Needed 80,000 times a year, this part makes a fixed shoulder on the plain 8 mm stainless rod of a mower's front caster, in two places. On the upright stem it passes the mower's whole weight, 155 N at worst, up into a fixed acetal bush, against which it turns and whose flange is 16 mm across with a 9 mm mouth, and only 5 mm of straight rod lies below that flange; on the axle it locates a ball bearing by its inner ring, which is 12.5 mm across, with 6 mm of straight rod beside it. Both places see mud and water.

A groove and clip would notch the rod near its bends, so a ring is pressed on. It is turned from 303 bar, a stainless grade that cuts freely.

- **Outside:** 12 mm stays within the 12.5 mm inner ring, so the collar never rubs the bearing's seal. On the bush it bears from 9 to 11.4 mm in diameter: 155 / 38 = 4 MPa, light for acetal.
- **Length:** 4 mm fits the 5 mm of straight stem.
- **Bore:** reamed to 7.92 mm, 0.08 mm under the rod. That is more than the ring can take elastically, so it yields a little and still grips. With about 115 MPa on a 3.4 mm land and a friction of 0.15, it holds about 1.5 kN.
- **Chamfers:** 0.3 mm at both ends of the bore let it start on the rod from either side.

CAD program (build123d, mm):

```python
"""Caster collar."""

import math
from build123d import *

def outline(points, radius=0, grow=0, plane=Plane.XY):
    """A sketch of straights and corner radii, grown outward by grow. A point's third number is its own radius."""
    area = sum(a[0] * b[1] - a[1] * b[0] for a, b in zip(points, [*points[1:], points[0]]))
    points, ends = list(points if area > 0 else reversed(points)), []
    for before, point, after in zip([points[-1], *points], points, [*points[1:], points[0]]):
        here = Vector(point[:2])
        come, go = (here - Vector(before[:2])).normalized(), (Vector(after[:2]) - here).normalized()
        turn = math.atan2(come.cross(go).Z, come.dot(go))
        out = Vector(come.Y + go.Y, -come.X - go.X).normalized()
        here += out * grow / math.cos(turn / 2)
        r = point[2] if len(point) > 2 else radius
        if r and abs(turn) > 1e-3:
            r = max(r + grow * math.copysign(1, turn), 0.3)
            reach = r * math.tan(abs(turn) / 2)
            ends.append((here - come * reach, here - out * math.copysign(r / math.cos(turn / 2) - r, turn), here + go * reach))
        else:
            ends.append((here,))
    with BuildSketch() as sketch:
        with BuildLine():
            for corner, following in zip(ends, [*ends[1:], ends[0]]):
                if len(corner) == 3:
                    ThreePointArc(*corner)
                Line(corner[-1], following[0])
        make_face()
    return plane * sketch.face()


def profile(points, radius=0):
    """A half section (r, z) to revolve about z."""
    return outline(points, radius, plane=Plane.XZ)


COLLAR = (12, 4)  # outside, length
COLLAR_BORE = 7.92  # an undersize reamer: a press fit on the rod
points = [(COLLAR_BORE / 2 + 0.3, 0), (COLLAR[0] / 2, 0), (COLLAR[0] / 2, COLLAR[1] - 0.3), (COLLAR[0] / 2 - 0.3, COLLAR[1]), (COLLAR_BORE / 2 + 0.3, COLLAR[1]), (COLLAR_BORE / 2, COLLAR[1] - 0.3), (COLLAR_BORE / 2, 0.3)]
radius = 0

with BuildPart() as piece:
    revolve(profile(points, radius), Axis.Z)

result = piece.part
```
